- Carries a bevel gear at one end and a spur gear at the other, inside a robot's wrist.
- Positions along the shaft, from the point where the bevel gears' axes cross: bevel gear 20 to 35.5 mm, the shim that sets its mesh 35.5 to 36, bearing 36 to 47, bearing 105 to 116, spur gear 116 to 136.
- Both bearings are 15 x 35 x 11, and their inner rings need a stop on the sides that face each other. Both gears have 15 mm bores, pressed on, each with a 5 mm key 12 long.
- Between the bearings the shaft runs in a bore of at least 31 mm.
- Peak torque 71 N m, reversing. The bevel's tooth force is 3.46 kN, acting 20.5 mm from the crossing.
- Grease all round. 3,000 a year, two per arm.

Everything slides on from the two ends, so the shaft is thickest in the middle: 19 mm between the bearings, 15 outside them. The 2 mm steps stop both inner rings. The middle stays as bright stock, 12 mm clear of the bore in diameter, and only the ends are turned.

Apart from the corners of the steps, the weakest place is the keyseat under the bevel gear. Counting only the 12 mm that its 3 mm depth leaves, 71 N m gives 209 MPa of shear. The tooth force, 13.5 mm away, adds 275 MPa of bending. Together that is about 450 MPa, so the steel is 42CrMo4, hardened after the keyseats are cut.

The 15 mm ends are then ground to m5 for the bearings and the pressed gears. Both keyseats lie on the same side and are milled in one clamping.

Where the steps meet the 15 mm ends, both corners have a radius of 0.3 mm, small enough for the inner rings to seat. The one at the bevel gear's bearing carries about 67 N m, which is 200 MPa of bending that reverses as the shaft turns, and a crack could start there if the corner were sharp.

CAD program (build123d, mm):

```python
"""Transfer shaft."""

import math
from types import SimpleNamespace
from build123d import *

O, X, Y, Z = Vector(), Vector(1, 0, 0), Vector(0, 1, 0), Vector(0, 0, 1)
GRIP = 0.011  # onto the diameter of a pressed shaft or a bearing's journal: m5
KEYS = {5: (5, 3, 2.3), 8: (7, 4, 3.3), 10: (8, 5, 3.3)}  # DIN 6885 width: height, depth in the shaft, depth in the hub


def plane(at, way, across=None):
    """The plane through a point that looks along way."""
    return Plane(Vector(at), across or (Y if abs(Vector(way).X) > 0.99 else X), way)


def contour(corners):
    """A face through (x, y) or (x, y, radius) corners."""
    marks = []
    for a, b, c in zip([corners[-1], *corners], corners, [*corners[1:], corners[0]]):
        here = Vector(*b[:2])
        u, v = (Vector(*a[:2]) - here).normalized(), (Vector(*c[:2]) - here).normalized()
        half = math.radians(u.get_angle(v)) / 2
        r = b[2] if len(b) > 2 else 0
        marks.append([here + u * r / math.tan(half), here + (u + v).normalized() * (r / math.sin(half) - r), here + v * r / math.tan(half)] if r else [here])
    edges = []
    for mark, following in zip(marks, [*marks[1:], marks[0]]):
        if len(mark) > 1:
            edges.append(Edge.make_three_point_arc(*mark))
        edges.append(Edge.make_line(mark[-1], following[0]))
    face = Face(Wire(edges))
    return face if face.normal_at().Z > 0 else -face


def spun(profile, at=O, way=Z):
    """A solid of revolution through (diameter, height) or (diameter, height, corner radius) points."""
    section = Plane.XZ * contour([(p[0] / 2, *p[1:]) for p in profile])
    return plane(at, way) * Solid.revolve(section, 360, Axis.Z)


def prism(face, at, way, length, across=None):
    return Solid.extrude(plane(at, way, across) * face, Vector(way) * length)


FEATURES = []


def note(kind, **sizes):
    FEATURES.append(SimpleNamespace(kind=kind, **sizes))


def cut(*tools):
    add(list(tools), mode=Mode.SUBTRACT, clean=False)


def broken(corners, size):
    """The corners of a section that runs anticlockwise, with its square outside corners chamfered."""
    out = []
    for a, b, c in zip([corners[-1], *corners], corners, [*corners[1:], corners[0]]):
        u, v = Vector((a[0] - b[0]) / 2, a[1] - b[1]), Vector((c[0] - b[0]) / 2, c[1] - b[1])
        if b[0] and len(b) == 2 and abs(u.dot(v)) < 1e-6 and v.cross(u).Z > 0:
            s = min(size, 0.4 * u.length, 0.4 * v.length)
            out += [(b[0] + 2 * s * w.X, b[1] + s * w.Y) for w in (u.normalized(), v.normalized())]
        else:
            out.append(b)
    return out


def stepped(z, *steps):
    """The (diameter, height) corners of steps (diameter, up to which height), starting at z."""
    return [p for (d, to), start in zip(steps, [z, *(s[1] for s in steps)]) for p in ((d, start), (d, to))]


def round_part(outside, inside=None, edge=0.6, at=O, way=Z):
    inside = inside or [(0, outside[0][1]), (0, outside[-1][1])]
    return spun(broken(outside + inside[::-1], edge), at, way)


def turned(outside, inside=None, edge=0.6):
    """A turned piece about Z from the corners of its outside and its bore, both from the bottom up."""
    note("turned", outside=outside, inside=inside, edge=edge)
    add(round_part(outside, inside, edge))


def slot(length, width):
    return Face(Wire([Edge.make_line((-(a := (length - width) / 2), -width / 2), (a, -width / 2)), Edge.make_three_point_arc((a, -width / 2), (length / 2, 0), (a, width / 2)),
                      Edge.make_line((a, width / 2), (-a, width / 2)), Edge.make_three_point_arc((-a, width / 2), (-length / 2, 0), (-a, -width / 2))]))


def keyseat(d, length, z, depth=KEYS[5][1]):
    """A seat for a 5 mm key on the +x side of a shaft."""
    note("keyseat", width=5, length=length, z=z, floor=d / 2 - depth, top=d / 2)
    cut(prism(slot(length, 5), (d / 2 - depth, 0, z), X, depth + 1, Z))


MOUNT_FACE = 172
PRESSED_FROM = {"bend": 211, "roll": 246}  # for the keyseats of two other parts
ROLL_TUBE_END = 900
BEND_MITRE = SimpleNamespace(count=18, width=10, bore=28, hub=38, back=66, heel=50, front=32, recess=47)  # distances from the apex
TWIST_MITRE = SimpleNamespace(count=12, width=10, bore=15, hub=26, back=36, heel=30, front=20, recess=0)
CHEEK_FLOOR = 116
CHEEK_FACE = 138
TRANSFER_END = CHEEK_FACE - 2
KEYSEATS = {  # diameter, length and middle of each
    "Roll tube": [(60, 20, PRESSED_FROM["roll"] + 16), (60, 20, ROLL_TUBE_END - 14)],
    "Bend tube": [(40, 12, PRESSED_FROM["bend"] + 10)],
    "Twist shaft": [(20, 20, MOUNT_FACE + 13)],
    "Bend stub": [(28, 16, 9 - BEND_MITRE.back)],
    "Twist stub": [(15, 12, 8 - TWIST_MITRE.back)],
    "Bend reducer input": [(28, 16, 9 - BEND_MITRE.back)],
    "Twist reducer input": [(15, 12, 8 - TWIST_MITRE.back)],
    "Transfer shaft": [(15, 12, TWIST_MITRE.back - 8), (15, 12, TRANSFER_END - 8)],
}


def keyseats(name):
    for sizes in KEYSEATS[name]:
        keyseat(*sizes)


STEP_RADIUS = 0.3  # clears the chamfers of the bearings' inner rings

with BuildPart() as shaft:
    outside = stepped(TWIST_MITRE.front, (15 + GRIP, TWIST_MITRE.back + 11), (19, CHEEK_FLOOR - 11), (15 + GRIP, TRANSFER_END))
    for k in (1, 4):  # the inside corners of the two steps
        outside[k] = (*outside[k], STEP_RADIUS)
    turned(outside)
    keyseats("Transfer shaft")

result = shaft.part
```
